- One of four posts that hold a liquid bath above its cooling unit; 6,000 a year.
- It stands on a bed plate and carries the bath's rim, whose underside is 349.6 mm higher.
- The cabinet's top edge ends only 0.3 mm below that underside and must carry nothing.
- Top: an M4 weld stud (ISO 13918 PT), 8 mm long, points down from the rim. The flange at its root is 5.5 mm across and 0.7 to 1.4 mm thick. The post is put on before the bath is lowered onto the plate.
- Bottom: an M4 countersunk screw comes up through the plate and reaches 5.3 mm into the post.
- Room: the bath's foam comes within 5.1 mm of the post's axis.
- Load: at most 300 N over four posts, so 75 N each, in compression.
- Air inside the cabinet is damp from cold pipes.

Length matters more than strength here. At 349.6 mm the post keeps the rim 0.3 mm clear of the cabinet; a post shorter by more than that would let the rim rest on the walls.

I use 7.94 mm hexagon bar in 11SMnPb30, sawn to length and zinc-plated against the damp. The flats take a spanner when the post is screwed onto its stud, so nothing has to be milled. Across its corners the bar measures 9.17 mm, which leaves 0.5 mm to the foam in any position.

Both ends are drilled 13 mm deep and tapped M4 to a depth of 10 mm, so the 8 mm stud cannot bottom. About 2 mm of steel remains between thread and flats.

The top end has a counterbore 6.5 mm wide and 2 mm deep, so that it seats on the rim. A plain 4 mm hole cannot take the stud's flange, and the rim would stand 0.7 to 1.4 mm too high; the same happens if the post is put on upside down, so the counterbored end goes up. The counterbore leaves 0.7 mm of steel at the flats, ample for 75 N, and 6 mm of the stud in the thread.

Buckling is the likeliest way for so slender a post to fail. Even if its top were free to sway, it would hold π² × 200,000 × 239 / (4 × 349.6²) = 965 N, against 75 N.

CAD program (build123d, mm):

```python
"""Bath pillar."""

from build123d import *

SHEET = 1.21
THICK = 1.52
PLATE = 2.66
TOP = 375
FOOT_H = 20
DECK = FOOT_H + THICK
BED = DECK + PLATE
PILLAR_AF, PILLAR_L, PILLAR_TAP, PILLAR_DRILL = 7.938, TOP - SHEET - BED, 10, 13
PILLAR_BORE, PILLAR_BORE_DEPTH = 6.5, 2  # counterbore for the flange at the stud's root


def pierce(plane, places, d, depth=6):
    """Round holes, cut to the given depth on both sides of a plane."""
    with BuildPart() as punches:
        with BuildSketch(plane):
            with Locations(*places):
                Circle(d / 2)
        extrude(amount=depth, both=True)
    add(punches.part, mode=Mode.SUBTRACT)


with BuildPart() as pillar:
    with BuildSketch():
        RegularPolygon(PILLAR_AF / 2, 6, major_radius=False)
    extrude(amount=PILLAR_L)
    for face in (Plane.XY, Plane.XY.offset(PILLAR_L)):
        pierce(face, [(0, 0)], 4, PILLAR_TAP)  # M4
        pierce(face, [(0, 0)], 3.3, PILLAR_DRILL)
    pierce(Plane.XY.offset(PILLAR_L), [(0, 0)], PILLAR_BORE, PILLAR_BORE_DEPTH)  # top end only

result = pillar.part
```
